Through this cover a submerged pump draws about 5 L/min of water-based cleaner, all of which must first pass a foam filter pad on the cover's outside. It closes a steel housing whose open rim measures 180 x 240 mm outside, on a 3 mm foam gasket that works at 2 mm, and M4 threads in the housing's two long sides lie 8 mm behind the rim, 70 mm above and below the middle. From that middle, the 130 x 100 mm pad is centred 55 mm down, its holder's two M4 screws lie 75 mm to either side of the pad's centre, and the liquid stands 22 mm up; a bracket on one long side begins 23.8 mm behind the rim. Yearly need: 3,000.

The cover is both a lid and a strainer plate, so it is a shallow tray of 1.2 mm DC01 sheet, laser-cut with its holes and folded on four sides. Powder coating protects it from the cleaner.

Inside it measures 181 x 241 mm, 0.5 mm clear of the housing on each side. The 18 mm flanges reach 14.8 mm behind the rim, enough for the side screws and 9 mm short of the bracket.

These screws also set the gasket's squeeze. Their 4.5 mm holes lie 11.2 mm from the cover's outer face: 1.2 mm of sheet, 2 mm of gasket and 8 mm to the threads.

Seventy 8 mm holes give 3,520 mm² of opening, so 5 L/min passes at only 24 mm/s. They cover 116 x 80 mm, which leaves 7 to 10 mm of pad beyond them on every side. The top row lies 37 mm under the liquid, so the pump does not draw air there.

Two 5.4 mm holes take clinch nuts for the filter holder, because the sheet is too thin for M4 threads.

The model, in CadQuery:

```python
"""Housing cover."""

import cadquery as cq

THIN = 1.2
CORNER_GAP, RELIEF = 0.2, 2.5 * THIN
M4_CLEAR = 4.5
CLINCH_HOLE = 5.4
HOUSING_W = 180
HOUSING_H = 240
HOUSING_D = 75
GASKET_GAP = 2
COVER_D, COVER_PLAY, COVER_SCREW, COVER_SCREWS, COVER_FACE = 18, 0.5, 8, 140, HOUSING_D + GASKET_GAP + THIN
FILTER_W = 130
FILTER_V = -55
SIEVE_HOLE, SIEVE_PITCH, SIEVE_COUNT = 8, 12, (10, 7)
HOLDER_SCREWS = FILTER_W + 20
UP = (True, True, False)


def channel(plane, width, depth, t=THIN):
    """U section that stands on its web, by its outside sizes."""
    x = width / 2
    return (
        cq.Workplane(plane)
        .moveTo(-x, depth)
        .lineTo(-x, 2 * t)
        .tangentArcPoint((-x + 2 * t, 0), relative=False)
        .lineTo(x - 2 * t, 0)
        .tangentArcPoint((x, 2 * t), relative=False)
        .lineTo(x, depth)
        .lineTo(x - t, depth)
        .lineTo(x - t, 2 * t)
        .tangentArcPoint((x - 2 * t, t), relative=False)
        .lineTo(-x + 2 * t, t)
        .tangentArcPoint((-x + t, 2 * t), relative=False)
        .lineTo(-x + t, depth)
        .close()
    )


def pan(length, width, depth):
    """Tray of four flanges with relieved, closed corners."""
    reliefs = cq.Workplane("XY").rarray(length, 1, 2, 1).box(2 * RELIEF, width, RELIEF, centered=UP)
    ends = (
        cq.Workplane("XY", origin=(0, 0, RELIEF))
        .rarray(length - THIN, 1, 2, 1)
        .box(THIN, width - 2 * (THIN + CORNER_GAP), depth - RELIEF, centered=UP)
    )
    return (
        channel("YZ", width, depth)
        .extrude(length / 2, both=True)
        .cut(reliefs)
        .union(channel("XZ", length, depth).extrude(width / 2 - RELIEF, both=True))
        .union(ends)
    )


grow = 2 * (THIN + COVER_PLAY)
cover_holes = (
    cq.Workplane("YZ", origin=(0, 0, COVER_FACE - HOUSING_D + COVER_SCREW))
    .rarray(COVER_SCREWS, 1, 2, 1)
    .circle(M4_CLEAR / 2)
    .extrude(HOUSING_W / 2 + grow, both=True)
)
sieve = (
    cq.Workplane("XY", origin=(0, FILTER_V, 0))
    .rarray(SIEVE_PITCH, SIEVE_PITCH, *SIEVE_COUNT)
    .circle(SIEVE_HOLE / 2)
    .extrude(THIN)
)
holder_holes = (
    cq.Workplane("XY", origin=(0, FILTER_V, 0))
    .rarray(HOLDER_SCREWS, 1, 2, 1)
    .circle(CLINCH_HOLE / 2)
    .extrude(THIN)
)
cover = (
    pan(HOUSING_W + grow, HOUSING_H + grow, COVER_D)
    .cut(cover_holes)
    .cut(sieve)
    .cut(holder_holes)
)

result = cover
```
